Dust has to be kept out of a cable box on a factory robot, at the joint between its aluminium rim and a 5 mm steel plate. Both are 260 × 128 mm with 8 mm corner radii. The box's mouth, centred in the rim, is 228 × 94 mm with 14 mm corners. Six M5 screws clamp the joint, at 0 and ±116 mm across and ±54 mm up from the centre. The rim is milled and the plate is painted and flat. Expect some oil mist, and the plate coming off now and then for repairs. 300 a year.

The joint is flat and wide, so a flat rubber frame will do, with no groove to mill. NBR stands the oil mist. I choose 1 mm sheet, which settles to about 0.8 under the screws: enough to follow paint and milling marks, and thin enough that the plate doesn't bow much between screws.

The frame follows the rim, 16 to 17 mm wide. The six holes are 5.5 mm, which leaves at least 4 mm of rubber towards the mouth and 7 towards the outside. One stroke of a steel-rule die cuts outline, mouth and holes together, so the holes always sit true to the frame. A bead of sealant would also close the joint, but it would have to be scraped off at each repair.

CAD program (build123d, mm):

```python
"""Plate gasket."""

from typing import NamedTuple
from build123d import *

CUT = Mode.SUBTRACT


def rear(x, y=0, z=0):
    return Plane((x, y, z), (0, 1, 0), (1, 0, 0))


def grid(xs, ys):
    return [(x, y) for x in xs for y in ys]


def both(size):
    return -size, size


class Holes(NamedTuple):
    """A pattern of holes: "drill", "ream" and "tap through" go through; "flat drill", "blind drill", "blind ream" and "tap" are blind. Spot: (diameter, depth) of a counterbore."""
    face: Plane
    at: list
    d: float
    depth: float
    kind: str = "drill"
    spot: tuple = ()


CLEAR = {3: 3.4, 4: 4.5, 5: 5.5, 6: 6.6, 8: 9, 10: 11, 14: 15.5}
GASKET_T = 1
BOX_Z = 74
BOX_H = 128
BOX_W = 260
BOX_X = 330
BOX_END = 10
BOX_PLATE_TAPS = Holes(rear(BOX_X, 0, BOX_Z), grid((-116, 0, 116), both(54)), 5, BOX_END, "tap through")
BOX_MOUTH = (228, 94, 14)
BOX_CORNER = 8


def pierce(points, d):
    with Locations(*points):
        Circle(d / 2, mode=CUT)


with BuildPart() as gasket:
    with BuildSketch():
        RectangleRounded(BOX_W, BOX_H, BOX_CORNER)
        RectangleRounded(*BOX_MOUTH, mode=CUT)
        pierce(BOX_PLATE_TAPS.at, CLEAR[5])
    extrude(amount=GASKET_T)

result = gasket.part
```
